A 40 kg robot is lifted by a U-shaped handle on its back, and this part joins one leg of the U to the robot's frame. The frame offers the flat outer face of an 8 mm aluminium plate, with a round lug of 17.8 mm radius; take the lug's centre on that face as datum. The leg ends in a 14 mm spigot, parallel to the face and 11 mm out from it, which runs to 4 mm past the centre. Half the weight, 196 N, can pull square to the leg at 164 mm from the centre. A notch in the back shell leaves 23 mm out from the plate and 23 mm below the centre. The part stays in view, indoors. Make 100 a year.

The pull twists the mount on the plate with 196 N × 0.164 m = 32 N m. Friction under small screws shouldn't have to hold that, so two 4 mm dowels, 28 mm apart, take it at 1.15 kN each. Over 6 mm of depth that is 48 MPa on the 6061.

The body is a plain disc, 40 mm across and 22 mm thick, turned from bar. It puts the spigot's socket in the middle of its thickness. The socket is 14.2 mm wide and 24 mm deep from the rim, which leaves 0.1 mm all round for adhesive.

Four M3 screws pass beside the socket on a 28 mm circle. A fifth, 8 mm from the centre, goes through the spigot itself, so that the handle stays in even if the bond fails. The four heads are sunk flush. The fifth seat is 1 mm shallower, and a cap head would stand 1 mm proud there. That is 23 mm out from the plate, all that the notch leaves, so the shell would rub on it as it goes on and off. The fifth is therefore an M3 button head screw: its head is 1.65 mm high, and lies 0.35 mm under the face in that seat. The mount is painted to match the shell, with its bores plugged.

The model, in build123d:

```python
"""Handle mount."""

import math
from collections import namedtuple
from build123d import *

Thread = namedtuple("Thread", "pitch clearance head key counterbore")
THREAD = {2: Thread(0.4, 2.4, 3.8, 1.5, 4.5), 3: Thread(0.5, 3.4, 5.5, 2.5, 6), 4: Thread(0.7, 4.5, 7, 3, 7.5),
          5: Thread(0.8, 5.5, 8.5, 4, 9), 6: Thread(1, 6.6, 10, 5, 11), 10: Thread(1.5, 11, 16, 8, 18)}  # ISO 262, ISO 273 medium, ISO 4762
SLIP = 0.03
LEAD = 0.4  # lead-in chamfer
FOUR = (45, 135, 225, 315)
HANDLE_SPIGOT = 14
MOUNT_DIA, MOUNT_THICK, MOUNT_CIRCLE, MOUNT_SOCKET, MOUNT_PIN = 40, 22, 28, -4, 8
MOUNT_DOWEL = 4
MOUNT_DOWEL_DEPTH = 6


def frame(origin=(0, 0, 0), z=(0, 0, 1), x=(1, 0, 0)):
    return Plane(origin, x, z).location


def polar(radius, angle, about=(0, 0)):
    return about[0] + radius * math.cos(math.radians(angle)), about[1] + radius * math.sin(math.radians(angle))


DOWN = Rot(180, 0, 0)


def around(radius, angles, z=0, turn=Pos()):
    return [Pos(*polar(radius, a), z) * turn for a in angles]


def facing(axis, *points):
    """Places that look along "+x", "-y" and so on."""
    way = [(1 if axis[0] == "+" else -1) * (axis[1] == k) for k in "xyz"]
    return [frame(p, way, (0, 0, 1) if axis[1] == "x" else (1, 0, 0)) for p in points]


def half_section(*corners):
    """The section of a round piece through (r, z), or (r, z, chamfer)."""
    points = []
    for before, corner, after in zip(corners[-1:] + corners, corners, corners[1:] + corners[:1]):
        p = Vector(corner[:2])
        points += [p + (Vector(q[:2]) - p).normalized() * corner[2] for q in (before, after)] if len(corner) > 2 else [p]
    return Face(Wire.make_polygon([(p.X, 0, p.Y) for p in points]))


def drill(places, diameter, depth, mode=Mode.SUBTRACT):
    """From each place down its z axis."""
    with Locations(*places):
        Cylinder(diameter / 2, depth, align=(Align.CENTER, Align.CENTER, Align.MAX), mode=mode)


def ream(places, diameter, depth):
    """A blind dowel hole; the drill goes a little deeper than the reamer."""
    drill(places, diameter, depth)
    drill(places, round(diameter - 0.2, 1), depth + 0.6)


def counterbore(seats, size, land, depth):
    """For screws whose heads bear at the seats."""
    drill(seats, THREAD[size].clearance, land)
    drill([seat * DOWN for seat in seats], THREAD[size].counterbore, depth)


MOUNT_SEATS = around(MOUNT_CIRCLE / 2, FOUR, MOUNT_THICK - 3) + [Pos(MOUNT_PIN, 0, MOUNT_THICK - 2)]  # the last is for a button head, which lies under the face
MOUNT_DOWELS = around(MOUNT_CIRCLE / 2, (90, 270))

with BuildPart() as mount:
    revolve(half_section((0, 0), (MOUNT_DIA / 2, 0, LEAD), (MOUNT_DIA / 2, MOUNT_THICK, 0.8), (0, MOUNT_THICK)), Axis.Z)
    drill(facing("+x", (MOUNT_DIA / 2, 0, MOUNT_THICK / 2)), HANDLE_SPIGOT + 0.2, MOUNT_DIA / 2 - MOUNT_SOCKET)
    ream([dowel * DOWN for dowel in MOUNT_DOWELS], MOUNT_DOWEL + SLIP, MOUNT_DOWEL_DEPTH + 0.5)
    counterbore(MOUNT_SEATS, 3, MOUNT_THICK, 4)

result = mount.part
```
